- Job: close the round cable room in the underside of a robot's base, for good, before the base is bolted to its stand.
- Seat: a recess 652 mm across and 8 mm deep, measured from the base's sole. The opening inside it is 584 mm across.
- Sixteen M6 threads lie evenly on a 628 mm circle in the recess floor.
- An O-ring of 595 mm bore and 4 mm cord lies in a groove in that floor and needs a flat face against it.
- Nothing, screw heads included, may stand below the sole.
- Load: the O-ring's push and the cover's own weight; cables hang clear.
- Outdoors, hosed down, IP65.
- 150 a year.

This is a flat lid with a depth limit. A button-head M6 is 3.3 mm high, so in an 8 mm recess the plate can be at most 4.7 mm thick. I take 3 mm, which leaves 1.7 mm between the heads and the stand.

S235 sheet is cut by laser, rim and holes in one set-up, with no bends or machining. The disc is 648 mm across, 2 mm clear of the recess all round, so it drops in without fitting. Sixteen 6.6 mm holes match the threads. They stand 123 mm apart along the circle, close enough for a plate this thin to press the O-ring between them. The metal outside each hole is 6.7 mm wide. The disc weighs just under 8 kg, so one person can fit it. Powder coating protects it, since nobody will reach it again.

The part in OpenSCAD (millimetres):

```openscad
// Floor cover. z = 0 is the face against the O-ring, 8 mm above the base's sole; Z points down, out of the base.

$fn = 96;

COVER_D = 648;
COVER_T = 3;
COVER_PCD = 628;
COVER_SCREWS = 16;
CLEARANCE_M6 = 6.6;

// A flat disc with round holes on the pitch circle.
module cover_flat() {
    difference() {
        circle(d = COVER_D, $fn = 384);
        for (k = [0 : COVER_SCREWS - 1])
            rotate(360 * k / COVER_SCREWS)
                translate([COVER_PCD / 2, 0])
                    circle(d = CLEARANCE_M6);
    }
}

linear_extrude(COVER_T)
    cover_flat();
```
